- Anchors and guides the flat cables that feed a moving shuttle.
- Datum: the face of the index plate it stands on, and the axis of a 7 mm post that rises 4.9 mm from that face.
- Fastening point: one 2.9 mm screw into the post, with a head 5.5 mm across and 2.4 mm high that must not touch the cable.
- Index plate: ten 2.5 mm holes on a radius of 8.8 mm, 36 degrees apart, 0.8 mm deep. Three of them, at every second place in a row, are taken from below.
- Cables: three, laid together, each 0.3 mm thick and up to 15.24 mm wide. They wrap about three quarters of the way round, then fold back round a 1 mm strip that reaches from 8.3 to 13 mm from the axis. The fold is 3.2 mm thick and must be held there.
- The cables must not slip off the free end.
- Indoors; 6,000 a year.

The cable sets the main sizes. The hub is 25 mm across for a gentle bend, and 15.7 mm long under the flange, so 15.24 mm of cable has about half a millimetre to spare. The 2 mm flange keeps the wrap from sliding off; half of it is round, 29.5 mm across, and the other half runs out square to 16.7 mm from the axis.

I mould it in polycarbonate, parted under the flange. The hub is a shell with a 1.8 mm wall round a 12.5 mm core, so most sections stay near 2 mm. The ribs that carry the pegs are 2.6 mm thick, though, and may leave slight sinks in the flange's front, where nothing bears. A slot 3.6 mm wide at the index plate, between two ribs, takes the folded cables; the strip keeps the fold in shape, and friction round the hub takes part of the pull. A plain slot would not hold the fold against the rest: it is 0.1 to 0.4 mm wider than the fold, which could be drawn out together with its strip. So from 11 mm off the axis outward the slot narrows to a neck, 2.5 mm wide at the index plate and 2.2 mm at the flange. The cables alone, 1.8 mm in six thicknesses, pass the neck, but with the strip between them they are 2.8 mm and cannot; the fold slides in along the axis, from the hub's open end. A strip that reaches 13 mm would not fit the neck, so I ask the strip's designer to end it at 10 mm. The three cables on each side, 0.9 mm together, then have at least 1 mm between the strip's edge and the neck's.

Three more ribs end in 2.2 mm pegs, 72 degrees apart, which enter the free holes of the index plate. The screw sits deep in a 9 mm recess, on a 2 mm floor above the post.

CAD program (OpenSCAD, mm):

```openscad
// Spool. z runs from the index plate to the flange's front, x toward the flange's square end.

$fn = 96;
eps = 0.01;

RIB = 1.5;
DRAFT = 0.5;
INSIDE_R = 0.7;
CLEAR_D = 3.2;
SPOOL_TURN = 36;
SPOOL_FRONT = -19;
SPOOL_T = 2;
SPOOL_D = 29.5;
SPOOL_SQUARE = 16.7;
SPOOL_SEAT = -8.6;
SPOOL_RECESS_D = 9;
HUB_D = 25;
CUP_D = 12.5;
SLOT_TURN = 108;
SLOT_W = 3.4;
NECK_X = 11;  // the folded cables pass the slot's neck, but not with their stiffener, which must end at 10
NECK_W = 2.5;
PAD_Y = -0.5;
POST_D = 7;
INDEX_T = 0.8;
INDEX_R = 8.8;
PEG_D = 2.2;
SPOOL_PEGS = [180, 252, 324];
HUB_Y = PAD_Y - INDEX_T;

top = HUB_Y - SPOOL_FRONT;
seat = HUB_Y - SPOOL_SEAT;
under = top - SPOOL_T;
notch = SLOT_TURN - SPOOL_TURN;

// Moves to start and points z toward end.
module along(start, end) {
    translate([0, 0, start])
        mirror([0, 0, end < start ? 1 : 0])
            children();
}

// A disc drawn out along z; it narrows from start to end by the draft angle and overlaps by eps at start.
module disc(d, start, end, angle = 0) {
    length = abs(end - start);
    along(start, end)
        translate([0, 0, -eps])
            cylinder(h = length + eps, r1 = d / 2 + eps * tan(angle), r2 = d / 2 - length * tan(angle));
}

// A rectangle from u0 to u1, w wide, drawn out in the same way.
module oblong(u0, u1, w, start, end, angle = 0) {
    length = abs(end - start);
    wide = [u1 - u0, w] + 2 * eps * tan(angle) * [1, 1];
    narrow = [u1 - u0, w] - 2 * length * tan(angle) * [1, 1];
    translate([(u0 + u1) / 2, 0, 0])
        along(start, end)
            translate([0, 0, -eps])
                linear_extrude(height = length + eps, scale = [narrow[0] / wide[0], narrow[1] / wide[1]])
                    square(wide, center = true);
}

// The arc from a round recess's drafted wall to its floor, as [radius, depth].
function floor_arc(d, depth, angle, steps = 16) =
    let (r = d / 2 - (depth - INSIDE_R) * tan(angle) - INSIDE_R / cos(angle))
    [for (i = [0:steps])
        let (a = angle + (90 - angle) * i / steps)
        [r + INSIDE_R * cos(a), i == steps ? depth : depth - INSIDE_R + INSIDE_R * sin(a)]];

// A recess whose floor is rounded into its walls.
module pocket(d, start, end, angle) {
    depth = abs(end - start);
    along(start, end)
        rotate_extrude()
            polygon(concat(
                [[0, -eps], [d / 2 + eps * tan(angle), -eps]],
                floor_arc(d, depth, angle),
                [[0, depth]]
            ));
}

// A 45 degree chamfer at the mouth of a bore.
module lead_in(d, start, inward, size = 0.4) {
    disc(d + 2 * size, start, start + inward * (size + 0.1), 45);
}

module flange() {
    translate([0, 0, under])
        linear_extrude(height = SPOOL_T)
            hull() {
                circle(d = SPOOL_D);
                for (side = [-1, 1])
                    translate([SPOOL_SQUARE - 1.5, side * (SPOOL_D / 2 - 1.5)])
                        circle(r = 1.5);
            }
}

// The hub's wall, rounded into the flange on the inside.
module hub() {
    inside = floor_arc(HUB_D - 3.6, under, DRAFT);
    rotate_extrude()
        polygon(concat(
            [[HUB_D / 2 - 1.8, 0]],
            inside,
            [
                [inside[len(inside) - 1][0], under + eps],
                [HUB_D / 2, under + eps],
                [HUB_D / 2, under],
                [HUB_D / 2 - under * tan(DRAFT), 0]
            ]
        ));
}

difference() {
    union() {
        flange();
        // The slot for the cable's stiffener, with the neck that holds it, and three ribs with index pegs
        difference() {
            union() {
                hub();
                disc(CUP_D, under, 0, DRAFT);
                rotate([0, 0, notch])
                    oblong(CUP_D / 2 - 1, HUB_D / 2 - 0.9, SLOT_W + 2 * RIB, under, 0, DRAFT);
            }
            rotate([0, 0, notch]) {
                oblong(CUP_D / 2, NECK_X, SLOT_W + 0.2, 0, under + 2 * eps, DRAFT);
                oblong(NECK_X - 1, HUB_D / 2 + 1, NECK_W, 0, under + 2 * eps, DRAFT);
            }
        }
        for (a = SPOOL_PEGS)
            rotate([0, 0, a]) {
                oblong(CUP_D / 2 - 1, HUB_D / 2 - 1, PEG_D + 0.4, under, 0, DRAFT);
                translate([INDEX_R, 0, 0])
                    disc(PEG_D, 0, 0.1 - INDEX_T, 3);
            }
    }
    // Recess for the screw, socket for the post
    pocket(SPOOL_RECESS_D, top, seat, DRAFT);
    disc(POST_D + 0.2, 0, seat - SPOOL_T, DRAFT);
    lead_in(POST_D + 0.2, 0, 1);
    disc(CLEAR_D, 0, seat + eps);
}
```
